- Mounts an ultra-flat reducer in a robot's wrist fork and carries one end of its input shaft. The reducer comes without either.
- Datum: the reducer's back face; forward is into the reducer.
- Reducer: 70 mm body; twelve M3 screws come through it from the front, on a 64 mm circle.
- Fork: ring seat 3.2 mm forward of the datum, in a recess 87 mm wide; eight M3 threads on an 80 mm circle.
- Shaft bearing: 10 × 19 × 5, outer ring pressed.
- The shaft's flange begins 3.5 mm forward, the belt pulley 3.5 mm behind. Four M3 screw heads, 5.5 mm wide, stand 3 mm out of the flange's back on a 30 mm circle and turn with it.
- Torque up to 51 N·m from reducer to fork; belt pull about 35 N plus pretension.
- Enclosed, some grease; 400 a year.

There are only 7 mm between pulley and shaft flange, and the bearing needs 5 of them. So the plate is 3 mm thick, and a boss of 23 mm diameter rises 3 mm into the reducer. The bearing sits partly in each, against a lip 1 mm thick, and 0.5 mm stays free at both ends. The heads of the flange's screws circle the boss, 0.75 mm off it and 0.5 mm off the plate.

The rim rises 3.2 mm round the reducer's 70 mm body. It centres the plate there and lands on the fork's seat. Its 86 mm diameter fits the recess.

Torque passes by friction: 51/(8 × 0.04) = 160 N at each fork screw, which an M3 can hold. The reducer's screws end in twelve threads in the plate, 3 mm long. That is six turns, enough in steel but thin in aluminium, so I use C45.

All main faces are round, so the plate is turned. The bearing's seat is ground 0.008 mm under size.

The part in build123d (millimetres):

```python
"""Input plate."""

import math
from typing import NamedTuple
from build123d import *

FLOOR = Location()
LEAD = 0.8  # lead-in chamfer of seats and spigots
PLAY = 0.04  # a spigot is this much under its bore
GRIP = 0.008  # interference of a bearing's ring
PITCH = {3: 0.5, 4: 0.7, 5: 0.8, 6: 1, 8: 1.25, 10: 1.5, 12: 1.75, 14: 1, 16: 1.5, 25: 1.5, 28: 1.5, 36: 1.5}
TAP_DRILL = {3: 2.5, 4: 3.3, 5: 4.2, 6: 5, 8: 6.8, 10: 8.5, 12: 10.2, 14: 13, 16: 14.5, 25: 23.5, 36: 34.5}
CLEAR = {3: 3.4, 4: 4.5, 5: 5.5, 6: 6.6, 8: 9, 10: 11}


def level(z, way=1, x=0, y=0):
    """A face that looks up (or down); sketches on it read x, y."""
    return Plane((x, y, z), (1, 0, 0), (0, 0, way))


def polar(r, angle, x=0, y=0):
    return x + r * math.cos(math.radians(angle)), y + r * math.sin(math.radians(angle))


def ring(pcd, count, start=0):
    return [polar(pcd / 2, start + 360 * k / count) for k in range(count)]


def turned(face, profile):
    """A body of revolution about the face's normal. Corners are (diameter, height), then a fillet (+) or chamfer (-)."""
    with BuildPart() as body:
        with BuildSketch(Plane(face.origin, face.x_dir, -face.y_dir)) as half:
            with BuildLine():
                Polyline(*[(c[0] / 2, c[1]) for c in profile], close=True)
            make_face()
            for d, h, size in (c for c in profile if len(c) == 3):
                (fillet if size > 0 else chamfer)(half.vertices().sort_by_distance((d / 2, h, 0))[0], abs(size))
        revolve(axis=Axis(face.origin, face.z_dir))
    return body.part.solid()


class Holes(NamedTuple):
    """Drilled into a face at these spots. A blind hole ends in the drill's point; thread: tapped so deep; flat: a counterbore or spot face."""
    face: Plane
    spots: list
    d: float
    depth: float
    thread: float = 0
    flat: bool = False
    above: float = 0  # how far the metal stands over the face
    fine: float = 0  # the thread's pitch, if it is not the usual one

    def pitch(self):
        return self.fine or PITCH[self.d]

    def core(self):
        return math.floor(10 * (self.d - self.fine)) / 10 if self.fine else TAP_DRILL[self.d]

    def places(self, lift=0):
        return [Location(self.face) * Pos(u, v, lift) for u, v in self.spots]

    def points(self, lift=0):
        return [place.position for place in self.places(lift)]

    def tool(self):
        core = self.core() if 0 < self.thread < self.depth else self.d
        tapped = [(self.d, -self.thread), (core, -self.thread)] if core < self.d else []
        return turned(Plane.XY, [(0, self.above), (self.d, self.above), *tapped, (core, -self.depth), (0, -self.depth - (0 if self.flat else 0.3 * core))])


def tapped(face, spots, d, depth, through=False):
    return Holes(face, spots, d, depth, depth, True) if through else Holes(face, spots, d, depth + 3 * PITCH[d], depth)


def through(face, spots, d, depth, above=0):
    return Holes(face, spots, d, depth, flat=True, above=above)


class Seat(NamedTuple):
    """A bore with a flat floor, round the origin of the face at its mouth."""
    face: Plane
    d: float
    depth: float
    lead: float = LEAD

    def tool(self):
        mouth = [(self.d + 2 * self.lead, 0), (self.d, -self.lead)] if self.lead else [(self.d, 0)]
        return turned(self.face, [(0, 0), *mouth, (self.d, -self.depth), (0, -self.depth)])


def machine(*features):
    """Cuts these features out of the part that is being built."""
    tools = [(feature.tool(), feature.places() if isinstance(feature, Holes) else [FLOOR]) for feature in features]
    add([place * tool for tool, places in tools for place in places], mode=Mode.SUBTRACT)


SEAT_5 = -49
OUTPUT_5 = -22.5
WAVE_5_FLANGE = 86
WAVE_5_BODY = 70
WAVE_5_L = 29.7
WAVE_5_BOLTS = ring(80, 8)
BACK_5 = OUTPUT_5 - WAVE_5_L
INPUT_BEARING = (10, 19, 5)
INPUT_PLATE_T, INPUT_RIM, INPUT_BOSS = 3, SEAT_5 - BACK_5, 3
WAVE_5_CASE_BOLTS = ring(64, 12, 15)
INPUT_SEAT = INPUT_BEARING[1] - GRIP
INPUT_PLATE_OUTSIDE = [(WAVE_5_FLANGE, -INPUT_PLATE_T, -0.5), (WAVE_5_FLANGE, INPUT_RIM, -0.3)]
INPUT_PLATE_BORE = [(INPUT_SEAT, INPUT_BOSS, -0.3), (INPUT_SEAT, INPUT_BOSS - INPUT_BEARING[2]), (16, INPUT_BOSS - INPUT_BEARING[2]), (16, -INPUT_PLATE_T)]
INPUT_PLATE_RECESS, INPUT_BOSS_D = Seat(level(INPUT_RIM), WAVE_5_BODY + PLAY, INPUT_RIM, 0.3), 23
INPUT_PLATE_HOLES = through(level(-INPUT_PLATE_T, -1), WAVE_5_BOLTS, CLEAR[3], INPUT_PLATE_T + INPUT_RIM)
INPUT_PLATE_THREADS = tapped(level(0), WAVE_5_CASE_BOLTS, 3, INPUT_PLATE_T, True)

with BuildPart() as plate_:
    add(turned(Plane.XY, [*INPUT_PLATE_OUTSIDE, (INPUT_PLATE_RECESS.d, INPUT_RIM, -INPUT_PLATE_RECESS.lead), (INPUT_PLATE_RECESS.d, 0), (INPUT_BOSS_D, 0),
        (INPUT_BOSS_D, INPUT_BOSS), *INPUT_PLATE_BORE]))
    machine(INPUT_PLATE_HOLES, INPUT_PLATE_THREADS)

result = plate_.part
```
